Four of these are needed a year, one at each side of the drum in a small winch that pulls a robot finger's line. Measured from the worm's axis and from the middle of its length, the bearing blocks below end 8.5 mm up and take M2 screws at ±16 mm, the drum's flanged 6 × 10 × 3 mm bearing sits 28 mm up in the middle, and a bridge that holds the line's sheath lies 35.5 mm up with an M2 screw at +10.75 mm; sideways there is room from 7.5 to 15 mm off the winch's middle plane, and all three screws stand 10.5 mm off it. A 3 mm pin on the drum's gear, 10 mm from the drum's axis, reaches 1.5 mm past the inner limit and must be stopped after 100° of swing, which starts 19° below horizontal on the + side and passes under the axis, while the line lifts the more heavily loaded bearing with up to 235 N and pushes the bridge down.

The line pulls the drum up and pushes the bridge down, so the force closes inside this plate and the foot screws carry little of it. Sintered PA12, 6 mm thick, is enough: 235 N on a bearing seat 10 mm wide and 2.1 mm long is 11 MPa. The seat is reamed to 9.98 mm, tight because nylon gives.

The pin runs in an arc slot 3.4 mm wide and 2 mm deep, whose ends are the stops. I cut the slot into both faces, so one piece fits either side of the drum; 2 mm of web remains between the slots.

The foot is 38 mm long and only 2.7 mm thick, for the two M2 screws. Above it the plate narrows to 22.2 mm round seat and slot. An insert in the top takes the bridge's screw.

The model, in CadQuery:

```python
"""Side plate. y runs along the worm from the middle of its length, z up from its axis; x = 0 is the plate's own middle, 10.5 mm off the winch's middle plane."""

import math
import cadquery as cq

LEAD_IN = 0.3
DOWEL = 3
SET_HOLE = 2.5
MF106 = (6, 10, 3, 7.2, 11.2, 0.6)
PRINTED_SEAT = MF106[1] - 0.02  # nylon gives, so its seats are cut tight
MODULE = 1
WORM_D = 12
BOX_END = 19
FINGER_TEETH = 44
CENTRE = (WORM_D + MODULE * FINGER_TEETH) / 2
BLOCK_TOP = 8.5
BLOCK_INNER = 13
FOOT_Y = 16
FOOT_TOP = 11.2
SIDE_INNER, SIDE_T, SIDE_TOP, SIDE_FRONT, SIDE_BACK, SIDE_KNEE, SIDE_ROUND = 7.5, 6, 35.5, -8.2, 14, 18.5, 7.5
BRIDGE_YS = (7.5, SIDE_BACK)
SECTOR_OFFSET, WINCH_STROKE = 6, 100  # with the digit straight, the sector's middle stands so many teeth behind the worm's; degrees that it swings forward
WINCH_STOP = (10, 22)
WINCH_SLOT_W = 3.4
WINCH_SLOT_OUT = 9.5


def polar(r, angle):
    return r * math.cos(math.radians(angle)), r * math.sin(math.radians(angle))


def arc_slot(plane, radius, span, width, depth):
    """A slot between two angles about the plane's origin."""
    start, end = span
    middle = (start + end) / 2
    inner, outer = radius - width / 2, radius + width / 2
    cap = math.degrees(width / 2 / radius)
    # The round ends' outermost points lie square to the radius.
    (ys, zs), (ye, ze) = polar(radius, start), polar(radius, end)
    (ds, es), (de, ee) = polar(width / 2, start - 90), polar(width / 2, end + 90)
    return (
        plane.moveTo(*polar(outer, start))
        .threePointArc(polar(outer, middle), polar(outer, end))
        .threePointArc((ye + de, ze + ee), polar(inner, end))
        .threePointArc(polar(inner, middle), polar(inner, start))
        .threePointArc((ys + ds, zs + es), polar(outer, start))
        .close()
        .extrude(depth)
    )


def winch_slot():
    """The slot in which the sector's stop pin runs. It is as much shorter than the swing as it is wider than the peg, so that its ends are the stops."""
    radius = WINCH_STOP[0]
    angle = SECTOR_OFFSET * 360 / FINGER_TEETH - 90 + WINCH_STOP[1]
    spare = math.degrees((WINCH_SLOT_W - DOWEL) / 2 / radius)
    depth = WINCH_SLOT_OUT - SIDE_INNER
    plane = cq.Workplane("YZ", origin=(SIDE_T / 2 - depth, 0, CENTRE))
    return arc_slot(plane, radius, (angle - WINCH_STROKE + spare, angle - spare), WINCH_SLOT_W, depth)


def make_side_plate():
    # A plate with the drum's bearing seat, and the stop pin's slot in either face
    plate = (
        cq.Workplane("YZ", origin=(-SIDE_T / 2, 0, 0))
        .polyline([
            (-BOX_END, BLOCK_TOP), (BOX_END, BLOCK_TOP), (BOX_END, FOOT_TOP), (BLOCK_INNER, FOOT_TOP),
            (SIDE_BACK, SIDE_KNEE), (SIDE_BACK, SIDE_TOP), (SIDE_FRONT, SIDE_TOP), (SIDE_FRONT, SIDE_KNEE),
            (-BLOCK_INNER, FOOT_TOP), (-BOX_END, FOOT_TOP),
        ])
        .close()
        .extrude(SIDE_T)
        .faces(">X").workplane(origin=(0, 0, CENTRE))
        .hole(PRINTED_SEAT)
        .edges("%CIRCLE").chamfer(LEAD_IN)
        .edges("|X").edges(cq.selectors.NearestToPointSelector((0, SIDE_FRONT, SIDE_TOP)))
        .fillet(SIDE_ROUND)
    )
    slot = winch_slot()
    plate = plate.cut(slot).cut(slot.mirror("YZ"))

    return (
        plate.faces("<Z").workplane(origin=(0, 0, 0))
        .pushPoints([(0, -FOOT_Y), (0, FOOT_Y)])
        .hole(SET_HOLE, FOOT_TOP)
        .faces(">Z").workplane(origin=(0, sum(BRIDGE_YS) / 2, 0))
        .hole(3, 5)
    )


result = make_side_plate()
```
